Design the side plate of a model excavator's boom, which is a pair of equal plates 26 mm wide overall with the rams on the centre plane between them. From the foot pin, with x toward the stick pin, the points to carry are: the stick pin at (257, 0); the pin of the lifting ram's eye at (111.5, 27); and at (160.5, 50.5) a 2.7 x 3 mm tongue of the stick ram's plate, which must turn. All pins are 2 mm. The lifting ram comes from below and the stick ram lies above. If the arm is jammed, the pair takes 720 N mm of bending. The plates stand between foot cheeks with 0.5 mm of play each side. Pupils join the pair without glue. 20,000 plates a year.

Both ram points lie well above the line between the end pins. A straight bar 18 mm deep would need lugs reaching 18 and 41.5 mm off it to the hole centres, so I bend the boom upward and let its two legs pass close to them. Short lugs with 4.5 mm of wood beyond the hole centres do the rest.

3 mm plywood, laser-cut, is ample. At the shallowest depth, 15 mm, with a spacer slot through it, each plate takes 360 / 109 mm³ = 3.3 MPa. The ends are round, 7.5 mm in radius at the foot and 9 mm at the stick, and the inside of the knee has a 25 mm radius to spread the stress.

Pins run in 2.2 mm holes and the tongue in one of 4.15 mm. Four slots of 4.9 x 2.9 mm grip spacers. Two 3.4 mm holes take M3 screws into standoffs, one in each leg, which keep the pair closed without glue.

The model, in OpenSCAD:

```openscad
// Boom side.

$fn = 96;

T = 3;  // plywood
GRIP = 0.1;  // a slot is this much smaller than its tab; T is measured, and the programs posted again, for each batch of sheet
PIN_HOLE = 2.2;
TRUNNION_HOLE = 4.15;
TAB = 5;  // tabs of spacers
M3_HOLE = 3.4;
LUG_L = 15;  // lugs for the rams: length and corner radius
LUG_R = 2.5;
BOOM_L = 257;
LEG_ANGLE = 21.5;
BOOM_FOOT_R = 7.5;
BOOM_TIP_R = 9;
KNEE_OUT = [127, 62];
KNEE_OUT_R = 10;
KNEE_IN = [125, 35];
KNEE_IN_R = 25;
LOWER_SPACERS = [26.5, 86.5];  // along the leg from the foot pin
LOWER_STANDOFF = 57;
UPPER_SPACERS = [50, 121];  // along the leg from the stick pin
UPPER_STANDOFF = 85.5;
BOOM_LUG_PIN = [111.5, 27];
STICK_RAM_PIVOT = [160.5, 50.5];
LUG_OVER = 4.5;  // wood beyond a lug's hole centre
EPS = 0.01;

function polar(length, angle) = length * [cos(angle), sin(angle)];

function heading(v) = atan2(v[1], v[0]);

// Where a line from point touches a circle; side 1 is anticlockwise from the point.
function tangent(point, centre, radius, side) =
    let (v = point - centre)
    centre + polar(radius, heading(v) + side * acos(radius / norm(v)));

// Points of an arc; a positive sweep is anticlockwise.
function arc(centre, radius, start, sweep) =
    let (n = ceil($fn * abs(sweep) / 360))
    [for (i = [0:n]) centre + polar(radius, start + sweep * i / n)];

// Anticlockwise arc about centre between two points on it.
function arc_between(centre, a, b) =
    let (start = heading(a - centre))
    arc(centre, norm(a - centre), start, (heading(b - centre) - start + 360) % 360);

// Arc that rounds the corner b of the path a, b, c.
function fillet(a, b, c, radius) =
    let (
        u = (a - b) / norm(a - b),
        w = (c - b) / norm(c - b),
        half = acos(u * w) / 2,
        centre = b + (u + w) / norm(u + w) * radius / sin(half),
        start = b + u * radius / tan(half)
    )
    arc(centre, radius, heading(start - centre), sign(cross(b - a, c - b)) * (180 - 2 * half));

// Size of the slot that grips a tab.
function slot(tab) = [tab - GRIP, T - GRIP];

module at(point, angle = 0) {
    translate(point) rotate(angle) children();
}

STICK_PIN = [BOOM_L, 0];
BOOM_SPACERS = concat(
    [for (s = LOWER_SPACERS) [polar(s, LEG_ANGLE), 90 + LEG_ANGLE]],
    [for (s = UPPER_SPACERS) [STICK_PIN - polar(s, -LEG_ANGLE), 90 - LEG_ANGLE]]
);
BOOM_STANDOFFS = [polar(LOWER_STANDOFF, LEG_ANGLE), STICK_PIN - polar(UPPER_STANDOFF, -LEG_ANGLE)];

foot = [0, 0];
belly = tangent(KNEE_IN, foot, BOOM_FOOT_R, -1);
back = tangent(KNEE_OUT, STICK_PIN, BOOM_TIP_R, -1);
lower_end = tangent(KNEE_IN, STICK_PIN, BOOM_TIP_R, 1);
upper_end = tangent(KNEE_OUT, foot, BOOM_FOOT_R, 1);
lugs = [
    [BOOM_LUG_PIN, heading(KNEE_IN - belly) + 180],
    [STICK_RAM_PIVOT, heading(back - KNEE_OUT)]
];

module outline() {
    polygon(concat(
        fillet(belly, KNEE_IN, lower_end, KNEE_IN_R),
        arc_between(STICK_PIN, lower_end, back),
        fillet(back, KNEE_OUT, upper_end, KNEE_OUT_R),
        arc_between(foot, upper_end, belly)
    ));
    for (lug = lugs)
        at(lug[0], lug[1])
            translate([0, LUG_OVER - LUG_L / 2])
                offset(r = LUG_R) square(LUG_L - 2 * LUG_R, center = true);
}

module holes() {
    for (p = [foot, STICK_PIN, BOOM_LUG_PIN])
        at(p) circle(d = PIN_HOLE);
    at(STICK_RAM_PIVOT) circle(d = TRUNNION_HOLE);
    for (p = BOOM_STANDOFFS)
        at(p) circle(d = M3_HOLE);
    for (spacer = BOOM_SPACERS)
        at(spacer[0], spacer[1]) square(slot(TAB), center = true);
}

difference() {
    linear_extrude(height = T) outline();
    translate([0, 0, -EPS]) linear_extrude(height = T + 2 * EPS) holes();
}
```
